After crimping, a coin cell tends to stay in the upper die. This plunger inside the die pushes it out, driven by a sprung steel pin. Heights are from the die's lower face.
- Die, hardened steel: a cavity 4 deep for a cell of 20.1 across at most, its lowest 0.8 flared from 20.2 to 20.8, then a bore of 18 up to height 12, then a bore of 21 up to 26, where the crosshead closes it.
- Pin: 10 mm across with a 9 mm flat end, which stands at 16.3 at rest.
- The cell must be pushed right out of the cavity. As it is pressed in, the plunger gives way by 4 mm.
- The cell is live: its cap, up to 17.7 across, must not be connected to the steel die or the pin.
- Force from the pin: up to about 250 N, only while a cell or the lower die is in the cavity.
- It must not fall out when the die is open below.
- No lubricant may reach the cell; electrolyte does reach the plunger.
- 300 a year.

A live cell, electrolyte and no grease point to PTFE: it insulates, resists the chemicals and slides dry on steel. It is turned from rod, since a mould would not repay itself at 300 a year.

The stem is 17.8 across above a 0.5 chamfer, just wider than the largest cap, so it keeps the cap off the steel above. It has 0.1 a side in its bore. At 12 mm long it ends flush with the die's face when its head is down. The pin drives it to 0.3 short of that, and so pushes the cell 3.7 of the 4 mm. There the flared mouth is 20.5 across, (20.5 - 20.1) / 2 = 0.2 clear of the cell all round, and cell and plunger drop the rest by their own weight.

The 20.6 head cannot fall through the 18 mm bore. It is 4 thick, which puts its top at 16, 0.3 short of the pin. PTFE creeps under lasting load, and this gap leaves it unloaded between crimps. During a crimp the pin's 9 mm end presses with 250 / 63.6 = 3.9 MPa, which PTFE stands for a few seconds.

CAD program (OpenSCAD, mm):

```openscad
// Ejector.

$fn = 96;

EDGE = 0.5;  // broken edges of machined pieces
FINE_EDGE = 0.3;
EJECTOR_D = 18;  // wider than the cell's cap, so that the steel die cannot short the cell
EJECTOR_L = 12;
EJECTOR_HEAD_D = 21;
EJECTOR_HEAD_T = 4;
EJECTOR_PLAY = 0.2;

module ejector() {
    head_r = EJECTOR_HEAD_D / 2 - EJECTOR_PLAY;
    r = (EJECTOR_D - EJECTOR_PLAY) / 2;
    top = EJECTOR_L + EJECTOR_HEAD_T;

    rotate_extrude()
        polygon([
            [0, 0],
            [r - EDGE, 0],
            [r, EDGE],
            [r, EJECTOR_L],
            [head_r - FINE_EDGE, EJECTOR_L],
            [head_r, EJECTOR_L + FINE_EDGE],
            [head_r, top - FINE_EDGE],
            [head_r - FINE_EDGE, top],
            [0, top]
        ]);
}

ejector();
```
